The left side of a robot's upper arm is open for its belt drives and needs a removable cover, 500 a year. Measure from the shoulder axis in the arm's middle plane: z toward the elbow axis at 210, y outward, x forward.

The arm's outline is round at both ends, 55 mm radius at the shoulder and 42 at the elbow. Its rim lies about 88 mm out at the shoulder and falls in a curve to 65 at the elbow.

M3 threads stand on bosses at x 43 and −30, z 42, y 91, and at x 35 and −26, z 177, y 71. Pulleys turn underneath: up to y 91 at z 0 and 90, and up to y 65 at z 135 and 210.

No gap may admit a 2.5 mm probe. The cover carries no load but knocks, indoors.

A shell that curves both ways, with sunk screws, suits injection moulding. ABS is tough enough for knocks, and the wall is 2.2 mm.

The crown follows the drives. It stands about 100 mm out over the shoulder pulleys, which leaves more than 3 mm inside over the pulleys at 91, and leans in to 74 at the elbow, where they end at 65.

The cover rests on its four bosses and not on the curved cast rim. Its edge stays 1 mm above that rim all round, so casting error cannot rock it, and the gap still keeps out a 2.5 mm probe.

Each screw head sits in a round well of 8 mm. Inside, the plastic round the well is tied to the nearest side wall. Side walls and wells have 2° of draft, and the outer edge is rounded by 10 mm.

The part in CadQuery (millimetres):

```python
"""Left arm cover."""

import math
import cadquery as cq

UPPER_ARM = 210
COVER_WALL, COVER_DRAFT, COVER_GAP = 2.2, math.tan(math.radians(2)), 1
WELL_D = 8
CLEAR = {2: 2.4, 2.5: 2.9, 3: 3.4, 4: 4.5, 5: 5.5}
ARM_SIDE = [(0, 0, 55), (54.5 - 900, 40, 900), (0, UPPER_ARM, 42), (-76, 172, -40), (-79, 56, -40)]
INSET, EDGE = 1.5, 10
ROWS = [(-70, 86, 93), (-20, 88, 98.5), (40, 88.5, 100), (95, 86, 97.5), (150, 74, 84), (210, 65, 74), (270, 61, 68)]  # z, seam, crown
SCREWS = [(43, 42, 0), (-30, 42, 165), (35, 177, 0), (-26, 177, 180)]  # x, z, angle toward the side wall
CROSS_CROWN = (70, 6)  # so far to either side, a cover's face falls by so much

LEFT = (0, 1, 0)


def polar(r, angle):
    return r * math.cos(math.radians(angle)), r * math.sin(math.radians(angle))


def tangents(circles, inset=0):
    """Start and end of the straight run from each circle (x, y, radius) to the next, anticlockwise."""
    rounds, runs = [(cq.Vector(x, y), r - inset) for x, y, r in circles], []
    for (a, ra), (b, rb) in zip(rounds, rounds[1:] + rounds[:1]):
        way, lean = (b - a).normalized(), (ra - rb) / (b - a).Length
        normal = way * lean + cq.Vector(way.y, -way.x) * math.sqrt(1 - lean**2)
        start, end = a + normal * ra, b + normal * rb
        runs.append(((start.x, start.y), (end.x, end.y)))
    return runs


def outline(circles, y, inset=0):
    runs = tangents(circles, inset)
    first, last = runs[0]
    path = cq.Workplane("XZ", origin=(0, y, 0)).moveTo(*first).lineTo(*last)
    for start, end in runs[1:]:
        path = path.tangentArcPoint(start, relative=False).lineTo(*end)
    return path.tangentArcPoint(first, relative=False).close().val()


def across(circles, levels):
    """A side outline lofted along Y through levels of (y, inset)."""
    return cq.Solid.makeLoft([outline(circles, y, inset) for y, inset in levels], True)


seam_points = cq.Edge.makeSpline([cq.Vector(s, y) for s, y, _ in ROWS]).positions([k / 300 for k in range(301)])


def seat_height(z):
    """The cover stands on bosses just above the rim."""
    return round(min(seam_points, key=lambda p: abs(p.x - z)).y + 2)


def cover_dome(wall=0):
    """The cover's outer body, or with a wall the room under it; both run on below the seam."""
    (half, fall), (_, seams, crowns) = CROSS_CROWN, zip(*ROWS)
    low, middle = min(seams) - 8, (min(seams) + max(seams)) / 2
    sections = [
        cq.Workplane("XY", origin=(0, 0, s))
        .spline([(half, y - wall - fall), (0, y - wall), (-half, y - wall - fall)])
        .lineTo(-half, 0)
        .lineTo(half, 0)
        .close()
        .val()
        for s, _, y in ROWS
    ]
    side = across(ARM_SIDE, [(y, INSET + wall + (y - middle) * COVER_DRAFT) for y in (low, max(crowns) + 2)])
    return (
        cq.Workplane(obj=side)
        .intersect(cq.Workplane(obj=cq.Solid.makeLoft(sections)))
        .faces(">Y")
        .edges()
        .fillet(EDGE - wall)
    )


def cover_boss(x, z, angle):
    """The plastic round a screw's well, tied to the side wall."""
    floor, r = seat_height(z), WELL_D / 2 + 0.75 * COVER_WALL
    dx, dz = polar(14, angle)
    return across([(x, z, r), (x + dx, z + dz, r)], [(floor, 0), (floor + 20, -20 * COVER_DRAFT)])


# The hollow under the cover
room = cover_dome(COVER_WALL)
for x, z, angle in SCREWS:
    room = room.cut(cq.Workplane(obj=cover_boss(x, z, angle)))

# All that lies below the seam
under_cover = (
    cq.Workplane("YZ", origin=(-150, 0, 0))
    .spline([(y + COVER_GAP, s) for s, y, _ in ROWS])
    .lineTo(0, ROWS[-1][0])
    .lineTo(0, ROWS[0][0])
    .close()
    .extrude(300)
)

cover = cover_dome().cut(room).cut(under_cover)

# The wells that sink the screw heads, and the screw holes
for x, z, _ in SCREWS:
    seat, r = seat_height(z), WELL_D / 2
    well = cq.Solid.makeCone(r, r + 20 * COVER_DRAFT, 20, cq.Vector(x, seat + COVER_WALL, z), cq.Vector(*LEFT))
    hole = cq.Solid.makeCylinder(CLEAR[3] / 2, COVER_WALL + 1, cq.Vector(x, seat, z), cq.Vector(*LEFT))
    cover = cover.cut(cq.Workplane(obj=well)).cut(cq.Workplane(obj=hole))

result = cover
```
